We need the pin on which a drone's folding arm turns. Measure along its axis from the middle of the joint. The fixed half has two lugs, from 33 to 46 mm either side, bored 12.00 mm. Between them the arm's two bronze bushes, bored 12.03 mm, lie from 11.4 to 32.9 mm either side.

The pin stays still in the lugs while the arm turns 130 degrees by hand, a few times a day. In flight the arm's bending moment pulls on the pin with 9.3 kN across its axis. Assume that all of it may pass between one lug and its bush.

It works in rain and smoke, and must come out with ordinary spanners when the bushes are changed. 240 a year.

With the whole 9.3 kN in one shear plane, an 11.97 mm shank carries 9,300 / 112.5 = 83 MPa. That is low for 420 stainless at 45 HRC. Bending asks far more. The middles of lug and bush lie 17.35 mm apart, so the load bends the shank with up to 161 N m, and 161,000 / 168 = 958 MPa. At 45 HRC the steel yields at about 1,200 MPa, so the pin holds, but with only a quarter in hand. The hardness is there for this and for wear against the bushes, and the grade for rain. The pin is turned between chuck and tailstock, hence the centre hole in its end, then hardened and ground.

The shank leaves 0.03 mm of play in the lugs and 0.06 mm in the bushes. It is 89 mm long against 92 mm over the lugs, so it ends 3 mm inside the far lug and the nut pulls on the lug, not on the shank's shoulder. The thread is M10, smaller than the bores, so it slides through them without scraping. It is 17 mm long: 3 mm lie in the lug, and the other 14 mm reach at least 2.1 mm past an M10 locknut, which is up to 11.9 mm high, so the 1 mm chamfer stands clear of the nut. A 15 mm thread would end about flush with the nut, with the chamfer still inside it.

The head is 18 mm across and 4 mm high, with two flats at 14 mm for a spanner.

The model, in CadQuery:

```python
"""Hinge pin. The origin lies under its head, on the upper lug's outer face, 46 above the middle of the joint; the shank points to -z."""

import math
import cadquery as cq

PIN_D = 12
PIN_HEAD_D = 18
PIN_HEAD_H = 4
PIN_THREAD = 17  # its end chamfer stands clear of the locknut
LUG_Z = (33, 46)

PIN_SHANK = 2 * LUG_Z[1] - 3  # the thread starts inside the lower lug
PIN_PROFILE = [(0, PIN_HEAD_H), (PIN_HEAD_D / 2 - 1, PIN_HEAD_H), (PIN_HEAD_D / 2, PIN_HEAD_H - 1), (PIN_HEAD_D / 2, 0), (PIN_D / 2 - 0.015, 0),
               (PIN_D / 2 - 0.015, -PIN_SHANK + 1), (5, -PIN_SHANK), (5, -PIN_SHANK - PIN_THREAD + 1), (4, -PIN_SHANK - PIN_THREAD), (0, -PIN_SHANK - PIN_THREAD)]
PIN_FLATS, PIN_CENTRE = 14, 2.6  # centre hole

centre_hole = cq.Solid.makeCone(
    PIN_CENTRE * math.tan(math.radians(30)), 0, PIN_CENTRE,
    pnt=cq.Vector(0, 0, -PIN_SHANK - PIN_THREAD),
)
flats = (
    cq.Workplane("XY", origin=(0, 0, 1))
    .rarray(PIN_HEAD_D + PIN_FLATS / 2, 1, 2, 1)
    .rect(PIN_HEAD_D - PIN_FLATS / 2, 2 * PIN_HEAD_D)
    .extrude(PIN_HEAD_H - 1)
)

pin = (
    cq.Workplane("XZ")
    .polyline(PIN_PROFILE).close()
    .revolve(360, (0, 0, 0), (0, 1, 0))
    .cut(cq.Workplane(obj=centre_hole))
    .cut(flats)
)

result = pin
```
